- Job: turns a breaker's trip lever back to rest after each trip, with about 1 N mm. More would rob the heat-driven release, which has little force.
- Datum: the lever's pivot axis, and the face of the lever's plate.
- Hub on the lever: Ø4.1, standing 2.95 mm above the plate. Another moving lever passes 3.15 mm above the plate.
- Moving post, on the lever: Ø2.4, 6.0 mm from the axis at 240°.
- Fixed post, on the housing: Ø1.8, 9.0 mm from the axis at 261°, ending 2.4 mm above the plate.
- The lever trips clockwise, by up to 12°.
- Dry, indoors, warm from a nearby heater.
- Quantity: 2,000,000 a year.

A small torque over 12° calls for a soft torsion spring round the hub itself. Spring steel wire of 0.3 mm makes a coil of 4.8 mm mean diameter when fitted, which leaves 0.2 mm all round the hub. The two posts set the fitted leg angles, and between them the coil runs through 3.7 turns.

With the legs counted in, the rate is about 0.022 N mm per degree, so 45° of preload gives 1 N mm. A full trip adds only a quarter. Bending stress then reaches about 32 × 1.25 / (π × 0.3³) = 470 MPa, low for spring wire.

At 0.35 mm pitch when fitted, the turns don't rub, and the coil is 1.6 mm high, well under the lever above. The straight legs leave the coil at a tangent, 5.5 and 9.3 mm long, and run 0.8 and 1.0 mm past the points where they touch their posts, so they need no hooks. Once fitted, the moving leg lies on the side toward which its post travels.

A spring wound to its fitted shape, with its legs just touching both posts, has no preload: nothing at rest, and only 0.26 N mm at full trip. So the program draws the free shape, with the moving leg 45° further anticlockwise and 3.6 turns at 4.97 mm mean diameter. For fitting, the moving leg is wound clockwise past its post and held there while the coil is lowered over the hub.

The part in build123d (millimetres):

```python
"""Trip spring, drawn free, not as fitted. The lever's pivot axis is z, seen from above the plate;
z = 0 is the middle of the moving leg's wire, 0.3 mm above the plate's face."""

from math import asin, atan2, cos, degrees, radians, sin
from build123d import *

def polar(length, angle):
    return Vector(length * cos(radians(angle)), length * sin(radians(angle)))


def bearing(way):
    return degrees(atan2(way.Y, way.X)) % 360


STUD = Vector(-10, 43.5)
DOG = Vector(-13, 38.3)
DOG_D = 2.4
TRIP_PEG = Vector(-11.4, 34.6)
TRIP_PEG_D = 1.8
TRIP_SPRING = (STUD, -3.6, 2.4, 0.3, 0.35, 3, (DOG, DOG_D, 5.5), (TRIP_PEG, TRIP_PEG_D, 9.3))  # radius, pitch and turns as fitted
PRELOAD = 45  # degrees by which fitting winds the moving leg clockwise


def disc(d, at=(0, 0)):
    return Face(Wire.make_circle(d / 2, Plane(Vector(at))))


def wire(path, d):
    sweep(Plane(path @ 0, z_dir=path % 0) * disc(d), path)


def coils(radius, pitch, start, angle, centre=Vector()):
    """Right-handed turns about z from the bearing start, as tangent arcs that are level at both ends. Gives the two ends."""
    steps = 2 * round(angle / 90)
    rises = [0, 0.75, *range(2, steps - 1), steps - 0.75, steps]  # eased into the pitch and out of it
    points = [centre + polar(radius, start + angle * k / steps) + (0, 0, pitch * angle / 360 * rise / steps) for k, rise in enumerate(rises)]
    way = polar(1, start + 90)
    for a, b in zip(points, points[1:]):
        way = TangentArc(a, b, tangent=way) % 1
    return points[0], points[-1]


def spring_legs(centre, w, radius, d, pitch, turns, moving, fixed):
    """A torsion spring's free shape, from its fitted sizes: the coils' radius and pitch, the bearing at which they begin,
    the angle that they run through, and the two tips."""
    first, last = (bearing(peg - centre) + side * degrees(asin((radius + (d + peg_d) / 2) / (peg - centre).length))
                   for side, (peg, peg_d, _) in ((-1, moving), (1, fixed)))
    fitted = 360 * turns + (last - first - 180) % 360
    first, angle = first + PRELOAD, fitted - PRELOAD
    radius, pitch = radius * fitted / angle, pitch * fitted / angle  # the same wire in fewer turns
    rise = pitch * angle / 360
    tips = [polar(radius, first + 90) + polar(moving[2], first), polar(radius, last - 90) + polar(fixed[2], last) + (0, 0, rise)]
    return radius, pitch, first + 90, angle, tips


sizes = TRIP_SPRING

d = sizes[3]
radius, pitch, start, angle, tips = spring_legs(*sizes)
with BuildPart() as spring:
    with BuildLine() as path:
        first, last = coils(radius, pitch, start, angle)
        Line(tips[0], first)
        Line(last, tips[1])
    wire(path.wire(), d)

result = spring.part
```
